- Closes the front of a dry underwater motor pod at 100 m (1.0 MPa) and carries the shaft's front bearing and seals.
- Datum: the joint with the pod body, which is 60 outside; forward is plus.
- Pod body: bore 54 for 12.5 deep, then M52 × 1 to 19.5; free depth 22.
- Bearing 608 (22 × 7), front face at −5, with the shaft's circlip (DIN 471, 8 × 0.8) against that face. It must hold the shaft both ways: 110 N inward, 60 N outward.
- Two shaft seals 8 × 16 × 5 with a 1.5 spacer, outer face at +9.
- A propeller-duct hub, 52 across, seats at +12 with a 38 pilot 2.8 long, and keeps the seals in. It has four M3 screws on a 28 circle.
- Rotor, 27 across, starts at −22. The stator's winding round it, 44 across, starts at −17.
- Salt water outside. 160 a year.

Seals and bearing must run true to the pod, so this is a turned part in 6061. The spigot and bearing seat are cut in one chucking, the nose and seal bore in a second, in soft jaws. Hard anodising protects it.

The 19 mm spigot has two O-rings ahead of its thread, so the thread stays dry. The grooves are 50.9 mm across, which squeezes a 2 mm cord by 22 %. Outside pressure pushes the head onto the pod; the thread only holds it at the surface.

The bearing sits between a shoulder and a circlip in a 23 mm groove, which takes the 110 N. Between bearing and seals only a 1.3 mm web is left. Taken as a simply supported plate with a hole, it sees about 2 × 1.24 × (8.5/1.3)² = 106 MPa, well under the metal's 270. The M3 threads are blind, so the hub's screws open no leak.

CAD program (FreeCAD, mm):

```python
"""Pod head. Forward is +z, and the joint with the pod body lies at z = -68."""

import math
import FreeCAD as App
import Part
from FreeCAD import Vector

STRUT_Z = -44
STRUT_L = 12
CONE_R = 26
PILOT_D = 38
PILOT_L = 3
HUB_SCREW_R = 14
POD_R = 30
HEAD_Z = STRUT_Z - STRUT_L
POD_Z = -68
LAND_D = 54
LAND_L = 11
SPIGOT_L = 19
POD_THREAD = 52
RELIEF_D = 50.4
HOLLOW_D = 46
GROOVE_D = 50.9
GROOVE_W = 2.7
GROOVES = (1.8, 6.3)
SEAL_D, SEAL_W, SEAL_GAP, SEAL_Z = 16, 5, 1.5, HEAD_Z - PILOT_L  # two pressure seals 8 x 16 x 5, with a chamber of grease between them
FRONT_D, FRONT_W, FRONT_Z = 22, 7, -73  # bearing 608, which locates the shaft both ways
BORE_CLIP_D = 23
BORE_CLIP_T = 1
CLIP_PLAY = 0.1
CLIP_EDGE = 1.5
FRONT_SEAT_R = FRONT_D / 2 + 0.005
PITCH = {2: 0.4, 2.5: 0.45, 3: 0.5, 4: 0.7, 5: 0.8, 6: 1, 8: 1.25, 10: 1.5, 12: 1.75}
CORE = {2: 1.6, 2.5: 2.05, 3: 2.5, 4: 3.3, 5: 4.2, 6: 5, 8: 6.8, 10: 8.5, 12: 10.2}


def polar(radius, angle):
    return radius * math.cos(math.radians(angle)), radius * math.sin(math.radians(angle))


def revolved(edges):
    """The solid of revolution about z of a closed section."""
    return Part.Face(Part.Wire(edges)).revolve(Vector(0, 0, 0), Vector(0, 0, 1), 360)


def polyline(points):
    return Part.makePolygon([Vector(r, 0, z) for r, z in points]).Edges


def tapped(at, size, depth):
    """The cutter of a blind tapped hole that goes down from the given point."""
    r, major = CORE[size] / 2, size / 2
    end = -depth - 3 * PITCH[size]
    section = [(0, 1), (major, 1), (major, -depth), (r, -depth), (r, end), (0, end - 0.6 * r), (0, 1)]
    return revolved(polyline(section)).translated(Vector(*at))


def ring(inner, outer, z0, z1):
    """A groove, sleeve or washer between two diameters, from z0 up to z1."""
    base = Vector(0, 0, z0)
    return Part.makeCylinder(outer / 2, z1 - z0, base).cut(Part.makeCylinder(inner / 2, z1 - z0, base))


HUB_SCREWS = [polar(HUB_SCREW_R, a) for a in range(45, 360, 90)]
HUB_BORE = 9
SPIGOT = [(POD_R, 0), (LAND_D / 2 - 0.03, 0), (LAND_D / 2 - 0.03, LAND_L - 0.5), (LAND_D / 2 - 0.5, LAND_L), (POD_THREAD / 2, LAND_L),
          (POD_THREAD / 2, SPIGOT_L - 0.7), (POD_THREAD / 2 - 0.7, SPIGOT_L)]
SPIGOT_GROOVES = [(GROOVE_D, z, z + GROOVE_W) for z in GROOVES] + [(RELIEF_D, LAND_L, LAND_L + 2)]
NOSE_R = 20  # the nose runs tangent into the pod at the joint
nose_x, nose_z = polar(NOSE_R, math.degrees(math.asin((HEAD_Z - POD_Z) / NOSE_R)) / 2)
HEAD_NOSE = Part.Arc(Vector(CONE_R, 0, HEAD_Z), Vector(POD_R - NOSE_R + nose_x, 0, POD_Z + nose_z), Vector(POD_R, 0, POD_Z))
BORE_GROOVE = (BORE_CLIP_D, FRONT_Z - FRONT_W - BORE_CLIP_T - CLIP_PLAY, FRONT_Z - FRONT_W)
SEAT_MOUTH = BORE_GROOVE[1] - CLIP_EDGE
HEAD_BACK = [(HOLLOW_D / 2, POD_Z - SPIGOT_L), (HOLLOW_D / 2, SEAT_MOUTH), (FRONT_D / 2 + 0.4, SEAT_MOUTH), (FRONT_SEAT_R, SEAT_MOUTH + 0.4),
             (FRONT_SEAT_R, FRONT_Z), (8.5, FRONT_Z), (8.5, FRONT_Z + 1.2), (HUB_BORE / 2, FRONT_Z + 1.2)]
SEAL_FLOOR = SEAL_Z - 2 * SEAL_W - SEAL_GAP
HEAD_FRONT = [(PILOT_D / 2 + 0.4, HEAD_Z), (PILOT_D / 2, HEAD_Z - 0.4), (PILOT_D / 2, SEAL_Z), (SEAL_D / 2 + 0.3, SEAL_Z), (SEAL_D / 2, SEAL_Z - 0.8),
              (SEAL_D / 2, SEAL_FLOOR), (HUB_BORE / 2, SEAL_FLOOR)]
head_holes = [tapped((x, y, SEAL_Z), 3, 8) for x, y in HUB_SCREWS]

profile = [*[(r, POD_Z - z) for r, z in SPIGOT], *HEAD_BACK, *HEAD_FRONT[::-1], (CONE_R, HEAD_Z)]
part = revolved([HEAD_NOSE.toShape(), *polyline(profile)])
for d, z0, z1 in SPIGOT_GROOVES:
    part = part.cut(ring(d, 2 * POD_R, POD_Z - z1, POD_Z - z0))
part = part.cut(ring(FRONT_D - 1, *BORE_GROOVE))
for hole in head_holes:
    part = part.cut(hole)

result = part.removeSplitter()
Part.show(result)
```
